We need the body of a sealed servo motor without a fan. It holds the wound stator, joins two bearing shields and sheds about 100 W at standstill.

Stations run back from its front end face.
- Shields meet it at 0 and 220 mm. Each has a 130 h6 spigot 8 mm long with a 126 x 2 mm O-ring round it, a 3 mm dowel on a 139 mm circle at 45 degrees, in the upper corner away from the rating plate, and four M6 screws on a 154 mm circle at 45 degrees, entering up to 15 mm.
- The steel stator is 125.25 ± 0.055 mm across and lies from 13 to 184.5 mm. It enters from the rear; its winding heads are 117.3 mm across.
- A rating plate on one side has four 2 mm pins, 72 x 51 mm apart, centred at 49 mm.

Peak torque is 48 N m, with the metal at up to 130 °C. Stay within 150 mm square. Cold pressing is limited to 0.1 mm of interference. Yearly need: 1,500.

Heat and grip decide this part. Aluminium outgrows the steel stator by 0.0014 mm a kelvin, so a 0.1 mm cold press fit would be loose after 71 K. I bore the seat to 125 JS7. That gives 0.25 mm of interference, of which 0.09 mm remains at 130 °C, and the housing goes on at 190 °C. With the smallest stator in the largest bore only 0.02 mm remains; that still presses with about 1 MPa, which at a friction of 0.1 holds some 400 N m against the 48.

The section is constant, so it is extruded in 6063-T6 and sawn to 220 mm. Fins can then be 2.5 mm thick without draft. Four 5 mm ports run through the corner ribs at the tapping size for M6 and are threaded 20 mm deep at each end.

The bore is extruded at 122 mm. What remains of it between 8.5 and 13 mm is the stator's stop, and the winding heads pass it with 2.3 mm a side. Both 130 H7 registers are finished after shrinking, because the fit distorts the ends. Two broad ribs on the rating plate's side give its pins solid metal.

The part in CadQuery (millimetres):

```python
"""Housing. Shrinking on the stator draws its ends out of size, so both registers are finished afterwards, true to the stator's bore."""

import cadquery as cq
from math import cos, radians, sin, tan

FRAME = 142
LEAD_IN = 0.5
HOUSING_AT = 61
BOLT_CIRCLE = 154
REGISTER_D = 130
REGISTER_DEPTH = 8.5
DOWEL_D = 3
DOWEL_IN = 6
DOWEL_CIRCLE = 139
DOWEL_ANGLE = 45
HOUSING_L, HOUSING_HALF, HOUSING_CORNER_D = 220, 70.5, 167
BARREL_D, SHOULDER_D, LAND_W, LAND_HALF = 139, 148, 15, 70
FIN_T, FIN_EDGE = 2.5, 0.8
FINS = (19.5, 32, 44)
PLATE_RIB = (23, 32)
CORNER_RIB_W = 14
EXTRUDED_BORE, PORT_D, PORT_THREAD_L = 122, 5, 20
STACK_AT = 74
STATOR_D = 125
RATING_AT = 110
RATING_PINS = (72, 51)
PIN_D = 2
PIN_L = 5


def slope(angle):
    return tan(radians(angle))


def polar(radius, angle):
    return radius * cos(radians(angle)), radius * sin(radians(angle))


def corners(circle):
    return [polar(circle / 2, 45 + 90 * k) for k in range(4)]


def grid(size, centre=(0, 0)):
    return [(centre[0] + i * size[0] / 2, centre[1] + j * size[1] / 2) for i, j in ((1, 1), (-1, 1), (-1, -1), (1, -1))]


def turned(points):
    """A turned shape from the (radius, z) points of its half section."""
    return cq.Workplane("XZ").polyline(points).close().revolve(360, (0, 0, 0), (0, 1, 0))


def register_bore(face, way):
    """(radius, z) points of the bore that takes a spigot, with a 30 degree lead-in for the O-ring."""
    r = REGISTER_D / 2
    return [(r + slope(30), face), (r, face + way), (r, face + way * REGISTER_DEPTH)]


DOWEL = polar(DOWEL_CIRCLE / 2, DOWEL_ANGLE)


def housing_profile():
    """The extruded section: a barrel with fins, plate ribs, corner ribs and four screw ports."""
    return (
        cq.Sketch()
        .circle(SHOULDER_D / 2)
        .rect(FRAME + 10, 2 * FINS[-1], mode="s")
        .rect(2 * FINS[-1], FRAME + 10, mode="s")
        # corner ribs
        .rect(2 * FRAME, CORNER_RIB_W, angle=45)
        .rect(2 * FRAME, CORNER_RIB_W, angle=-45)
        .circle(HOUSING_CORNER_D / 2, mode="i")
        # barrel and lands
        .circle(BARREL_D / 2)
        .rect(2 * LAND_HALF, LAND_W)
        .rect(LAND_W, 2 * LAND_HALF)
        # fins and plate ribs
        .push([(side * x, 0) for x in FINS for side in (1, -1)])
        .rect(FIN_T, 2 * HOUSING_HALF)
        .reset()
        .push([(0, side * y) for y in (FINS[0], FINS[-1]) for side in (1, -1)])
        .rect(2 * HOUSING_HALF, FIN_T)
        .reset()
        .push([(0, side * sum(PLATE_RIB) / 2) for side in (1, -1)])
        .rect(2 * HOUSING_HALF, PLATE_RIB[1] - PLATE_RIB[0])
        .reset()
        .clean()
        # round the corners beside the lands
        .vertices()
        .filter(lambda v: min(abs(v.X), abs(v.Y)) > LAND_W)
        .fillet(FIN_EDGE)
        .reset()
        # bore and screw ports
        .circle(EXTRUDED_BORE / 2, mode="s")
        .push(corners(BOLT_CIRCLE))
        .circle(PORT_D / 2, mode="s")
        .reset()
    )


STATOR_STOP = STACK_AT - HOUSING_AT
STATOR_SEAT = [*register_bore(HOUSING_L, -1), (STATOR_D / 2 + LEAD_IN, HOUSING_L - REGISTER_DEPTH),
               (STATOR_D / 2, HOUSING_L - REGISTER_DEPTH - 2 * LEAD_IN), (STATOR_D / 2, STATOR_STOP)]
RATING_HOLES = grid(RATING_PINS, (RATING_AT - HOUSING_AT, 0))

housing = (
    cq.Workplane("XY")
    .placeSketch(housing_profile())
    .extrude(HOUSING_L)
    .cut(turned([(0, 0), *register_bore(0, 1), (0, REGISTER_DEPTH)]))
    .cut(turned([(0, HOUSING_L), *STATOR_SEAT, (0, STATOR_STOP)]))
)

for z, way in ((0, 1), (HOUSING_L, -1)):
    end = cq.Workplane("XY", origin=(0, 0, z))
    threads = end.pushPoints(corners(BOLT_CIRCLE)).circle(6 / 2).extrude(way * PORT_THREAD_L)
    dowel = end.pushPoints([DOWEL]).circle(DOWEL_D / 2).extrude(way * (DOWEL_IN + 1))
    housing = housing.cut(threads).cut(dowel)

rating_pins = (
    cq.Workplane("YZ", origin=(-HOUSING_HALF, 0, 0))
    .pushPoints([(y, z) for z, y in RATING_HOLES])
    .circle(PIN_D / 2)
    .extrude(PIN_L)
)

result = housing.cut(rating_pins)
```
